A battery box needs a seal between its sheet shell and the flat plate that closes it, one above and one below.

From the box's centre:
- The shell is 160 × 170 mm outside, corner radius 8 mm, and its bare 1.5 mm edge presses on the seal.
- The plate is 164 × 174 mm, corner radius 10 mm.
- Four posts stand at ±72 and ±77 mm. Each is 12 mm across, with an 8.5 mm end that passes the seal and bears on the plate. This fixes the gap under shell and shoulders at 2.4 mm. A screw enters each post through the plate.
- A circuit board inside reaches 76 mm from the centre along the 160 mm side.

It must keep out water jets (IP65) from −20 to 55 °C, and stand traces of battery acid. 240 a year.

The gap is fixed at 2.4 mm, so the thickness decides the squeeze: 3 mm sheet is pressed by 0.6 mm, or 20 %. EPDM stands weather, cold and dilute acid.

The frame follows the plate's outline and is 5 mm wide. The shell's edge then has 2 mm of rubber outside it and 1.5 mm inside, so it stays on the seal if the shell sits slightly off. The inner edge is 77 mm from the centre and clears the board.

At each corner the frame widens to a 14 mm eye round the post, with an 8.7 mm hole. The post's 12 mm shoulder presses on this eye, so water that creeps in along the screw is stopped as well. The four posts also locate the gasket during assembly.

It is one flat piece, cut by laser from sheet, with no joint in the ring and no tool to pay for. The same piece serves top and bottom.

The model, in CadQuery:

```python
"""Box gasket."""

import cadquery as cq

BOX_L = 160
BOX_W = 170
BOX_R = 8
BOX_RIM = 2
POST_D = 12
POST_END_D = 8.5
BOX_GASKET_T = 3
BOX_GASKET_W = 5


def rounded(length, width, r, thickness):
    return cq.Workplane("XY").rect(length, width).extrude(thickness).edges("|Z").fillet(r)


POSTS = [(sx * (BOX_L / 2 - BOX_R), sy * (BOX_W / 2 - BOX_R)) for sx in (-1, 1) for sy in (-1, 1)]


def post_cylinders(d):
    return cq.Workplane("XY").pushPoints(POSTS).circle(d / 2).extrude(BOX_GASKET_T)


outline = rounded(BOX_L + 2 * BOX_RIM, BOX_W + 2 * BOX_RIM, BOX_R + BOX_RIM, BOX_GASKET_T)

inset = BOX_GASKET_W - BOX_RIM
room = rounded(BOX_L - 2 * inset, BOX_W - 2 * inset, 1, BOX_GASKET_T).cut(post_cylinders(POST_D + 2))  # it lies under the posts too

result = outline.cut(room).cut(post_cylinders(POST_END_D + 0.2))
```
